- Lower half of the case of a 20 A motor controller inside an outdoor robot; 1,000 a year.
- Datum: centre of the face that lies on the robot's wall; heights from that wall, mm.
- Four 4 mm screws on a 32 square pass through cover and base into the wall.
- Circuit board: 1.6 thick, 36.5 square with its corners cut out round the screws, parts on both faces.
- The cover is 40 square outside and 37 square inside, where it meets this part. It comes down from above, over leads already soldered to the board. Each end has a slot, 19.6 wide at its mouth, that this part must close below the leads.
- Leads at height 12. One end: 2.6 diameter at -1.4 and -6.2, 1.3 diameter at 2.2, 5 and 7.8. Other end: 2.6 diameter at ±2.6.
- Pulls on the leads must not reach the solder, nor splashes the board. A fault must not feed a fire.

A fault at 20 A rules out ordinary ABS; the case is moulded in a self-extinguishing PC-ABS.

The base is a shallow tray on a 40 mm square flange, 3.5 mm high, with holes for the four screws. A rim rises to 5.4 mm and carries the board on a ledge 1.2 mm wide. The floor is 1.5 mm thick, which leaves 3.9 mm under the board for its lower parts. The same rim centres the cover, with 0.25 mm play.

At each end a tongue, 1.4 mm thick at its root, stands up to height 12, the middle of the leads. Its edge has half-round seats, and the cover brings the other halves. The seats are 0.2 mm smaller than the leads, 2.4 and 1.1 mm, so closing the case grips them. That is meant to take up pulls and keep out splashes; both are to be tested.

The tongues' sides lean by 3 degrees and clear the cover's slots by 0.15 mm, so the cover finds them by itself.

The model, in CadQuery:

```python
"""Controller base. A tray whose rim carries the board and centres the cover; a tongue at each end shuts the cover's slot under the leads."""

import math
import cadquery as cq

PLAY = 0.1  # by which the tongues' outer faces stand back from the flange's edge
LARGE_SQUARE = 32
M4_CLEAR = 4.3
CASE_W = 40
CASE_WALL = 1.5
CASE_BASE_H = 3.5
CASE_POST_R = 4
BOARD_Z = 5.4
BOARD_GAP = 0.25
BOARD_LEDGE = 1.2
CASE_DRAFT = 1
LEAD_Z, TONGUE_W, TONGUE_T, TONGUE_DRAFT = 12, 19.6, 1.4, 3  # the leads leave a controller between a tongue of the base and the cover
LEAD_SQUEEZE = 0.2  # by which their seats grip them, and keep pull off the solder and splashes out
LEAD_X = 15  # the leads' pads on the board, and their places across it
SUPPLY_PADS, SIGNAL_PADS, MOTOR_PADS = (-1.4, -6.2), (2.2, 5, 7.8), (2.6, -2.6)
WIRE_D, SIGNAL_D = 2.6, 1.3
SIGNS = (-1, 1)


def square(side, x=0, y=0):
    return [(x + i * side / 2, y + j * side / 2) for i in SIGNS for j in SIGNS]


def case_plan(inset):
    """The case's outline, less a wall, and clear of the four corner screws."""
    a = CASE_W / 2 - inset
    b = LARGE_SQUARE / 2 - CASE_POST_R - inset
    points = [(a, -b), (a, b), (b, b), (b, a), (-b, a), (-b, b), (-a, b), (-a, -b), (-b, -b), (-b, -a), (b, -a), (b, -b)]
    middle = (a + b) / 2
    corners = cq.selectors.BoxSelector((-middle, -middle, -1), (middle, middle, 1))
    return cq.Sketch().polygon(points + points[:1]).vertices(corners).fillet(CASE_POST_R + inset).reset()


def case_flange():
    return cq.Sketch().rect(CASE_W, CASE_W).vertices().chamfer(1.5).reset()


def lead_seats():
    """A round seat for each lead, half in the base's tongue and half in the cover."""
    ends = {-1: [(y, WIRE_D) for y in SUPPLY_PADS] + [(y, SIGNAL_D) for y in SIGNAL_PADS], 1: [(y, WIRE_D) for y in MOTOR_PADS]}
    seats = cq.Workplane("XY")
    for s, leads in ends.items():
        end = cq.Workplane("YZ", origin=(s * CASE_W / 2, 0, LEAD_Z))
        for y, diameter in leads:
            end = end.moveTo(y, 0).circle((diameter - LEAD_SQUEEZE) / 2)
        seats = seats.add(end.extrude((CASE_W - LEAD_X) / 2, both=True))
    return seats


def tongue_way(play):
    """The tongues' outline, from end to end of the case and up from its joint."""
    height = LEAD_Z - CASE_BASE_H
    bottom = TONGUE_W / 2 - play
    top = bottom - height * math.tan(math.radians(TONGUE_DRAFT))
    return (
        cq.Workplane("YZ")
        .polyline([(-bottom, 0), (bottom, 0), (top, height), (-top, height)])
        .close()
        .extrude(CASE_W, both=True)
    )


outer = CASE_W / 2 - PLAY
inner, rim = outer - TONGUE_T, CASE_W / 2 - CASE_WALL - BOARD_LEDGE
lean = math.tan(math.radians(CASE_DRAFT))
tongue = [(outer, CASE_BASE_H), (outer - (LEAD_Z - CASE_BASE_H) * lean, LEAD_Z), (inner + (LEAD_Z - BOARD_Z) * lean, LEAD_Z), (inner, BOARD_Z), (rim, BOARD_Z), (rim, CASE_BASE_H)]

tongues = cq.Workplane("XZ")
for s in SIGNS:
    tongues = tongues.polyline([(s * x, z) for x, z in tongue]).close()
tongues = (
    tongues.extrude(TONGUE_W, both=True)
    .intersect(tongue_way(0.15).translate((0, 0, CASE_BASE_H)))
    .cut(lead_seats())
)

joint = cq.Workplane("XY", origin=(0, 0, CASE_BASE_H))
flange = joint.placeSketch(case_flange()).extrude(-CASE_BASE_H, taper=CASE_DRAFT)
board_rim = joint.placeSketch(case_plan(CASE_WALL + BOARD_GAP)).extrude(BOARD_Z - CASE_BASE_H, combine=False, taper=CASE_DRAFT)
pocket = (
    cq.Workplane("XY", origin=(0, 0, BOARD_Z))
    .placeSketch(case_plan(CASE_WALL + BOARD_GAP + BOARD_LEDGE))
    .extrude(CASE_WALL - BOARD_Z, taper=CASE_DRAFT)
)
screw_holes = (
    cq.Workplane("XY", origin=(0, 0, CASE_BASE_H))
    .pushPoints(square(LARGE_SQUARE))
    .circle(M4_CLEAR / 2 + 0.1)
    .extrude(-CASE_BASE_H, taper=CASE_DRAFT)
)

result = flange.union(tongues).union(board_rim).cut(pocket).cut(screw_holes)
```
